Lower shell of a small pool cleaning robot. It collects the dirt and carries the wheels. Datum: pool floor z 0, pump axis x = y = 0, nose toward −y; mm.

- The cover meets it at z 68, on an outline 244 wide from y −172 to 129.
- A flat sieve lies at z 59.3, 4.2 inside that outline.
- The motor's cup, 47 across, reaches down to z 21 on the axis.
- Rear wheels, 48 by 17 with 22 hubs: x ±92, y 94, on a 5 mm axle at z 24.
- Front wheel, same size: y −151, on a 5.4 by 50 axle at z 24. The axle's right end swings 7° aft about x −22.
- Latch levers, 126 wide, fill the sides outside x ±103. They turn on 3 mm pins at x ±119, z 75, y ±42.5 and pull 100 N each.
- 65 L/min enters from the floor. Dirt must stay in; water drains on lifting.
- Each drain gets a 300 micron mesh, melted on inside, and a rubber flap, 62 by 36, screwed on below, which the suction shuts.
- An axle plate, screwed on from below at x ±26, y −122, keeps the front axle in its seats.
- Two steel ballast plates, 62 by 56 by 3, are screwed under the floor at x ±32, y −77. Six rubber blades, 44 long and 3 thick, plug into the floor from below and sweep dirt to the intake.
- Chlorine, sun. 30,000 a year.

The shell needs arches, recesses and bearings in one bowl, and 30,000 a year pays for a mould, so it is injection moulded. ASA stands the sun.

The walls are 3 mm. The floor's underside lies at z 15, which leaves 3 mm between its inside and the motor's cup. Two mouths of 54 by 18 mm take the flow at 0.56 m/s. Their lips reach down to z 8, and their walls stand up to z 30, so settled dirt does not slide back; bosses beside them hold flaps. Two grilles of eight slots drain the bowl.

The front axle's left seat fits closely and its right seat is long, which gives the 7° swing. Each latch has two eyes 4 mm thick, so a pin bears with 50 / (3 × 4) = 4.2 MPa. Gussets carry the eyes into the recess wall. A ledge inside the rim takes the sieve, and a small rib keeps it from going in upside down. Side cores draw the eyes and the rear axle's bores.

CAD program (CadQuery, mm):

```python
"""Tub."""

import math
import cadquery as cq

DRAFT = 1
WALL = 3
SIDES = (1, -1)
PILOT_D = 2.3
BOSS_D = 6.4
SEAM_Z, FLOOR_Z, LAP_H = 68, 15, 2.5
PLAN = [(0, -172), (30, -168), (58, -157), (82, -140), (101, -117), (112, -91), (118, -62), (121, -30), (122, 0), (121.5, 32), (119, 62), (115, 83), (108, 100), (91, 113), (62, 123), (31, 128), (0, 129)]
TAIL_Y = PLAN[-1][1]
TUB_ROWS = [(FLOOR_Z, 12.5), (29, 6.4), (43, 2.9), (57, 0.9), (71, -0.2)]  # height, inset
TUB_EDGE_R = 7
PIN_D = 3
PIN_PLAY = 0.25
TUB_EAR_T = 4
TUB_EAR_Y = 42.5
LEVER_PIVOT = (119, 75)
FRAME_PIVOT = (118.6, 56.5)
TUB_EYE = (LEVER_PIVOT[0], LEVER_PIVOT[1] - PIN_PLAY / 2)
SNAP_X = 106
SNAP_Y = 30
SNAP_Z = 38
SNAP_W = 9
SNAP_DEEP = 0.7
FACET_X, RECESS_X, RECESS_Z, RECESS_HALF = 115, 102.5, 62.2, 65
WHEEL_D = 48
HUB_L = 22
AXLE_D = 5
AXLE_Z = 24
FRONT_Y = -151
REAR_Y = 94
REAR_X = 92
REAR_BORE_D = AXLE_D + 0.2
ARCH_HALF, ARCH_Y, ARCH_Z = 16, -121, 56
PLATE_HALF, PLATE_Y, PLATE_Z = 36, -108, 29.5
FRONT_AXLE_D, FRONT_AXLE_L, SEAT_X, SEAT_T, SEAT_PLAY, SKEW = 5.4, 50, 22, 3, 0.3, 7
PLATE_SCREWS = [(26, -122), (-26, -122)]
NOTCH_XS = (45, 58, 71)
MOUTH_X, MOUTH_L, MOUTH_W, MOUTH_LOW, MOUTH_TOP = 61, 54, 18, 8, 30
FLAP_L = 62
FLAP_PITCH = 40
FLAP_REACH = 18
STRIP_T = 2.2
DRAIN_X, DRAIN_Y, DRAIN_SLOTS, DRAIN_PITCH = 38, 60, 8, 7
BALLAST_X = 32
BALLAST_Y = -77
BALLAST_PITCH = 36
SWEEP_L = 44
SWEEP_T = 3
BARB_X = 10
BARB_W = 8
SWEEP_PLACES = [(20.5, -30, 35), (20.5, 30, -35), (78, -57, -50)]  # x, y, turn: a plough each way clears the middle lane into the mouths, and a wing gathers from the side
SIEVE_Z = ARCH_Z + WALL
MESH_T = 0.3
SIEVE_INSET = 4.2
SIEVE_LAP = 0.9
SIEVE_NOTCH_X, SIEVE_NOTCH_Y = RECESS_X - WALL + 0.4, RECESS_HALF + WALL - 0.3
SIEVE_KEY = (97, 25)


def slope(angle):
    return math.tan(math.radians(angle))


def symmetric(half):
    """The whole outline from its right half, anticlockwise."""
    return [*half, *[(-p[0], *p[1:]) for p in reversed(half) if p[0]]]


def oblong(x0, x1, y0, y1, r=0):
    return [(x0, y0, r), (x1, y0, r), (x1, y1, r), (x0, y1, r)]


def outline(corners, grow=0, z=0):
    """A closed wire through corners (x, y, radius), moved outward by grow."""
    points = [cq.Vector(c[0], c[1], z) for c in corners]
    hand = math.copysign(1, sum(a.x * b.y - b.x * a.y for a, b in zip(points, points[1:] + points[:1])))
    bends = []
    for k, corner in enumerate(corners):
        into, onward = (points[k] - points[k - 1]).normalized(), (points[(k + 1) % len(points)] - points[k]).normalized()
        out = cq.Vector(into.y + onward.y, -into.x - onward.x, 0) * (hand / (1 + into.dot(onward)))
        tip, turn = points[k] + out * grow, into.cross(onward).z * hand
        if len(corner) < 3 or not corner[2]:
            bends.append([tip])
            continue
        r, half = max(corner[2] + math.copysign(1, turn) * grow, 0.2), math.acos(into.dot(onward)) / 2
        bends.append([tip - into * (r * math.tan(half)), tip + (onward - into).normalized() * (r * (1 / math.cos(half) - 1)), tip + onward * (r * math.tan(half))])
    edges = []
    for bend, following in zip(bends, bends[1:] + bends[:1]):
        if len(bend) > 1:
            edges.append(cq.Edge.makeThreePointArc(*bend))
        edges.append(cq.Edge.makeLine(bend[-1], following[0]))
    return cq.Wire.assembleEdges(edges)


def prism(*outlines):
    """A straight loft, whose flat sides are true planes."""
    faces = []
    for side in cq.Solid.makeLoft(list(outlines), True).Faces():
        rounded = any(e.geomType() == "CIRCLE" for e in side.Edges())
        faces.append(side if rounded else cq.Face.makeFromWires(side.outerWire()))
    return cq.Solid.makeSolid(cq.Shell.makeShell(faces))


def drafted(corners, root, tip, grow=0, draft=DRAFT):
    """A prism that has the outline at height root and narrows toward tip."""
    return prism(outline(corners, grow, root), outline(corners, grow - abs(tip - root) * slope(draft), tip))


def waisted(corners, low, high, grow=0, draft=DRAFT, mid=0):
    """A prism that narrows both ways from a parting at height mid."""
    return prism(*[outline(corners, grow - abs(z - mid) * slope(draft), z) for z in (low, mid, high)])


def peg(x, y, d, root, tip, draft=0.6):
    """A round boss or hole, d across at root, that narrows toward tip."""
    length = abs(tip - root)
    return cq.Solid.makeCone(d / 2, d / 2 - length * slope(draft), length, cq.Vector(x, y, root), cq.Vector(0, 0, tip - root))


def rod(d, start, end):
    way = cq.Vector(*end) - cq.Vector(*start)
    return cq.Solid.makeCylinder(d / 2, way.Length, cq.Vector(*start), way)


def upright(corners, y0, y1):
    """An outline in x and z, from y0 to y1."""
    wire = outline(corners, z=-y0).moved(cq.Location(cq.Plane.named("XZ")))
    return cq.Solid.extrudeLinear(wire, [], cq.Vector(0, y1 - y0, 0))


def fore_and_aft(*shapes):
    return [*shapes, *[s.mirror("XZ") for s in shapes]]


def both_sides(*shapes):
    return [*shapes, *[s.mirror("YZ") for s in shapes]]


def plan(inset, z):
    """The shells' outline at height z, set in from that of the seam."""
    points = [cq.Vector(x, y, z) for x, y in symmetric(PLAN)]
    ways = [(points[(k + 1) % len(points)] - p).normalized() + (p - points[k - 1]).normalized() for k, p in enumerate(points)]
    steps = [(b - a).Length for a, b in zip(points, points[1:] + points[:1])]
    moved = [p + cq.Vector(-w.y, w.x, 0).normalized() * inset for p, w in zip(points, ways)]
    tail = len(PLAN) - 1
    steps = steps[tail:] + steps[:tail]
    spline = cq.Edge.makeSpline(moved[tail:] + moved[:tail], periodic=True, parameters=[sum(steps[:k]) for k in range(len(steps) + 1)])
    return cq.Wire.assembleEdges([spline])


def flank(rows, wall):
    """The side wall through rows of (height, inset), or the room within it."""
    near = [(rows[max(k - 1, 0)], rows[min(k + 1, len(rows) - 1)]) for k in range(len(rows))]
    return cq.Solid.makeLoft([plan(inset + wall * math.hypot(1, (b[1] - a[1]) / (b[0] - a[0])), z) for (z, inset), (a, b) in zip(rows, near)])


def facet_x(z):
    """The flat of the cover behind a latch."""
    return FACET_X - (z - SEAM_Z) * slope(2)


def facets(inset, low, high):
    """What the flats behind the latches take off the cover, or off an outline that is set in from it."""
    return both_sides(drafted(oblong(FACET_X, 140, 1 - RECESS_HALF, RECESS_HALF - 1), low, high, inset + FACET_X - facet_x(low), -2))


def tub_facets(wall):
    """The flats behind the latches, above the tub's recesses."""
    return both_sides(drafted(oblong(FACET_X - 1, 140, -RECESS_HALF, RECESS_HALF), FLOOR_Z - 1, SEAM_Z + 10, wall))


def tub_hollows(wall):
    """What is let into the tub from below: wheel arches, latch recesses, the axle plate's seat and the notches of the nose."""
    below = FLOOR_Z - 1
    right = [drafted(oblong(RECESS_X, 140, -RECESS_HALF, RECESS_HALF), below, RECESS_Z + wall, wall),
             drafted(oblong(REAR_X - HUB_L / 2 - 0.5, REAR_X + HUB_L / 2 + 0.5 - wall * 0.3, REAR_Y - WHEEL_D / 2 - 2, 140), below, ARCH_Z + wall, wall),
             drafted(oblong(REAR_X, 140, REAR_Y - 6, 139), below, AXLE_Z + 6 + wall, wall)]
    for x in NOTCH_XS:
        back = -148 + x * x / 190
        right += [drafted(oblong(x - 5, x + 5, -175, back), below, 23 + wall, wall, 2), drafted(oblong(x - 1.8, x + 1.8, -175, back - 1), below, PLATE_Z + 0.5 + wall, wall, 2)]
    arch = drafted(oblong(-ARCH_HALF - 1, ARCH_HALF + 1, -190, ARCH_Y + 1), below, ARCH_Z + wall, wall, 2.5)
    if not wall:
        arch = cq.Workplane(obj=arch).faces(">Z").edges("|Y").fillet(3).val()
    return [*both_sides(*right), arch, drafted(oblong(-PLATE_HALF, PLATE_HALF, -190, PLATE_Y), below, PLATE_Z + wall, wall)]


def tub_hull(wall=0):
    """The plain bowl of the tub, or with wall the room inside it."""
    hull = cq.Workplane(obj=flank([*TUB_ROWS, (85, -0.9)] if wall else TUB_ROWS, wall))
    if wall:
        hull = hull.cut(cq.Workplane("XY", origin=(0, 0, FLOOR_Z + wall)).box(400, 400, 10, centered=(True, True, False)).translate((0, 0, -10)))
    return hull.edges("<Z").fillet(TUB_EDGE_R - wall).val()


def tub_body(wall=0):
    body = tub_hull(wall).cut(*tub_hollows(wall)).clean()
    if wall:
        body = body.cut(*tub_facets(wall)).clean()
    return body


def lap(inset, z0, z1):
    """All within the lap of the two shells."""
    return cq.Solid.makeLoft([plan(inset + 0.04 * (z - z0), z) for z in (z0 - 2, z1)], True).cut(*facets(inset, z0 - 1, z1 + 1))


def gate_pad(tip):
    """A flat for the gate at the seam, on the tail."""
    return drafted(oblong(-6, 6, TAIL_Y - 1, TAIL_Y + 0.3), SEAM_Z, tip, draft=0.6)


def flap_screws(x, y):
    return [(x + s * FLAP_PITCH / 2, y + FLAP_REACH) for s in SIDES]


INTAKE_SCREWS = [at for s in SIDES for at in flap_screws(s * MOUTH_X, 0)]
DRAIN_SCREWS = [at for s in SIDES for at in flap_screws(s * DRAIN_X, DRAIN_Y)]
BALLAST_SCREWS = [(s * BALLAST_X, BALLAST_Y + t * BALLAST_PITCH / 2) for s in SIDES for t in SIDES]
FLOOR_PILOTS, FLOOR_PILOT_DEEP = DRAIN_SCREWS + BALLAST_SCREWS, 7.5
SWEEPS = [cq.Location(cq.Vector(s * x, y, 0), cq.Vector(0, 0, 1), s * turn) for x, y, turn in SWEEP_PLACES for s in SIDES]


def sieve_ledge():
    """The rim that the sieve lies on."""
    top, foot, edge = SIEVE_Z + MESH_T, SIEVE_Z - 16, SIEVE_INSET + SIEVE_LAP
    band = cq.Solid.makeLoft([plan(4.6, foot), plan(2.2, top)], True).cut(cq.Solid.makeLoft([plan(edge + 0.3, foot - 1), plan(edge, top + 1)], True))
    cheek = drafted(oblong(SIEVE_NOTCH_X, 140, -SIEVE_NOTCH_Y, SIEVE_NOTCH_Y), top, FLOOR_Z + 1, SIEVE_LAP, -DRAFT)
    return [band, *both_sides(cheek)]


def axle_room(x, play):
    """Fore and aft ends of the front axle's sweep at x; it swings about its left seat."""
    return FRONT_Y - FRONT_AXLE_D / 2 - play, FRONT_Y + FRONT_AXLE_D / 2 / math.cos(math.radians(SKEW)) + max(x + SEAT_X, 0) * slope(SKEW) + play


def axle_seats():
    """The front axle turns with its wheel, so its right end rolls aft in the long seat when the robot runs ahead, and back when it reverses."""
    seats = []
    for side in SIDES:
        x, end = side * SEAT_X, side * (FRONT_AXLE_L / 2 + 1.6)
        fore, aft = axle_room(x + SEAT_T / 2, 0) if side > 0 else axle_room(x, SEAT_PLAY)
        fork = drafted(oblong(x - SEAT_T / 2, x + SEAT_T / 2, fore - 2.6, aft + 8), PLATE_Z + 1, AXLE_Z - 2, draft=0.6)
        seats.append(fork.cut(drafted(oblong(x - SEAT_T, x + SEAT_T, fore, aft), AXLE_Z - 3, AXLE_Z + FRONT_AXLE_D / 2, 0.04, 0.6)))
        seats.append(drafted(oblong(end - 1, end + 1, fore - 1.5, aft + 2), PLATE_Z + 1, AXLE_Z - 2, draft=0.6))
    return seats


def snap_bead():
    """The plan of the rib and bead that a lever's spring arm snaps over."""
    y, foot = SNAP_Y + 0.3, SNAP_DEEP + 0.45
    return [(RECESS_X - 0.5, y), (SNAP_X - foot, y), (SNAP_X - 0.15, SNAP_Y - SNAP_DEEP), (SNAP_X + 0.15, SNAP_Y - SNAP_DEEP), (SNAP_X + foot, y), (SNAP_X + foot, y + 1.8), (RECESS_X - 0.5, y + 1.8)]


def tub_ear():
    """The eye that a lever turns on, with its gusset under the roof of the recess."""
    (x, z), (fx, fz) = LEVER_PIVOT, FRAME_PIVOT
    side = [(RECESS_X - 0.5, fz - 7), (fx - 2.5, fz + 2.3), (x + 2.8, fz + 3, 2), (x + 3.2, SEAM_Z - 0.3), (x + 3, z + 3, 2.9), (x - 2.8, z + 3, 2.9), (FACET_X + 0.5, SEAM_Z - 0.3),
            (FACET_X - 1.5, SEAM_Z - 0.3), (FACET_X - 1.5, RECESS_Z + 1), (RECESS_X - 0.5, RECESS_Z + 1)]
    slab = waisted(oblong(90, 130, TUB_EAR_Y - TUB_EAR_T / 2, TUB_EAR_Y + TUB_EAR_T / 2), fz - 8, z + 4, 0.05, 0.6, SEAM_Z - 0.3)
    bore = rod(PIN_D + PIN_PLAY, (TUB_EYE[0], 0, TUB_EYE[1]), (TUB_EYE[0], 120, TUB_EYE[1]))
    return upright(side, TUB_EAR_Y - TUB_EAR_T, TUB_EAR_Y + TUB_EAR_T).intersect(slab).cut(bore)


floor, middle = FLOOR_Z + WALL, FLOOR_Z + WALL / 2
mouth = oblong(MOUTH_X - MOUTH_L / 2, MOUTH_X + MOUTH_L / 2, -MOUTH_W / 2, MOUTH_W / 2, 4)
bead = drafted(snap_bead(), RECESS_Z + 1, SNAP_Z - SNAP_W, (RECESS_Z + 1 - SNAP_Z) * slope(0.55), 0.55)
key_x, key_y = SIEVE_KEY

tub = tub_body().cut(tub_body(WALL).cut(*sieve_ledge())).clean()
tub = tub.cut(cq.Solid.makeBox(400, 400, 10, cq.Vector(-200, -200, SEAM_Z)).cut(lap(1.55, SEAM_Z, SEAM_Z + LAP_H))).clean()
tub = tub.cut(*tub_facets(0)).clean()
tub = tub.fuse(drafted(oblong(key_x + 0.4, RECESS_X - 1, key_y - 1.2, key_y + 1.2), middle, RECESS_Z + 2, draft=0.55)).clean()  # it keeps out a sieve that is upside down
tub = tub.fuse(*both_sides(*fore_and_aft(tub_ear(), bead)), gate_pad(SEAM_Z - 3)).clean()

# intake mouths, with the bosses of their flaps
tub = tub.fuse(*both_sides(waisted(mouth, MOUTH_LOW, MOUTH_TOP, 2.3, 0.6, middle))).clean()
tub = tub.cut(*both_sides(waisted(mouth, MOUTH_LOW - 1, MOUTH_TOP + 1, 0, -0.6, middle))).clean()
tub = tub.fuse(*[peg(*at, BOSS_D + 0.2, middle, MOUTH_TOP) for at in INTAKE_SCREWS]).clean()
tub = tub.fuse(*both_sides(drafted(oblong(MOUTH_X - FLAP_L / 2 + 2, MOUTH_X + FLAP_L / 2 - 2, FLAP_REACH - 0.9, FLAP_REACH + 0.9), middle, MOUTH_TOP))).clean()
tub = tub.cut(*[peg(*at, PILOT_D, MOUTH_TOP, floor + 1) for at in INTAKE_SCREWS]).clean()

# drain grilles and ballast bosses
grille = (
    cq.Workplane("XY", origin=(DRAIN_X, DRAIN_Y, FLOOR_Z))
    .rarray(DRAIN_PITCH, 1, DRAIN_SLOTS, 1)
    .slot2D(MOUTH_W, 3, 90)
    .extrude(WALL)
)
tub = tub.cut(*both_sides(*grille.vals())).clean()
tub = tub.fuse(*[peg(*at, BOSS_D, middle, FLOOR_Z + FLOOR_PILOT_DEEP + 2) for at in FLOOR_PILOTS]).clean()
tub = tub.cut(*[peg(*at, PILOT_D, FLOOR_Z, FLOOR_Z + FLOOR_PILOT_DEEP) for at in FLOOR_PILOTS]).clean()

# grooves of the floor blades
groove = oblong(-SWEEP_L / 2 - 0.2, SWEEP_L / 2 + 0.2, -SWEEP_T / 2 + 0.2, SWEEP_T / 2 - 0.2)
tub = tub.fuse(*[drafted(groove, middle, FLOOR_Z - 5, 1.8).moved(at) for at in SWEEPS]).clean()
tub = tub.cut(*[drafted(groove, FLOOR_Z - 6, FLOOR_Z, 0.05, 0.6).moved(at) for at in SWEEPS]).clean()
tub = tub.cut(*[drafted(oblong(s * BARB_X - BARB_W / 2, s * BARB_X + BARB_W / 2, -SWEEP_T / 2 + 0.25, SWEEP_T / 2 - 0.25), FLOOR_Z, floor, draft=0).moved(at) for at in SWEEPS for s in SIDES]).clean()

# seats of the front axle and bosses of the axle plate
tub = tub.fuse(*axle_seats()).clean()
tub = tub.fuse(*[peg(*at, BOSS_D + 0.2, PLATE_Z + 1, FLOOR_Z + STRIP_T) for at in PLATE_SCREWS]).clean()
tub = tub.cut(*[peg(*at, PILOT_D, FLOOR_Z + STRIP_T, PLATE_Z - 0.5) for at in PLATE_SCREWS]).clean()
tub = tub.cut(*both_sides(rod(REAR_BORE_D, (REAR_X - HUB_L / 2 - 5, REAR_Y, AXLE_Z), (REAR_X, REAR_Y, AXLE_Z)))).clean()

result = cq.Workplane(obj=tub)
```
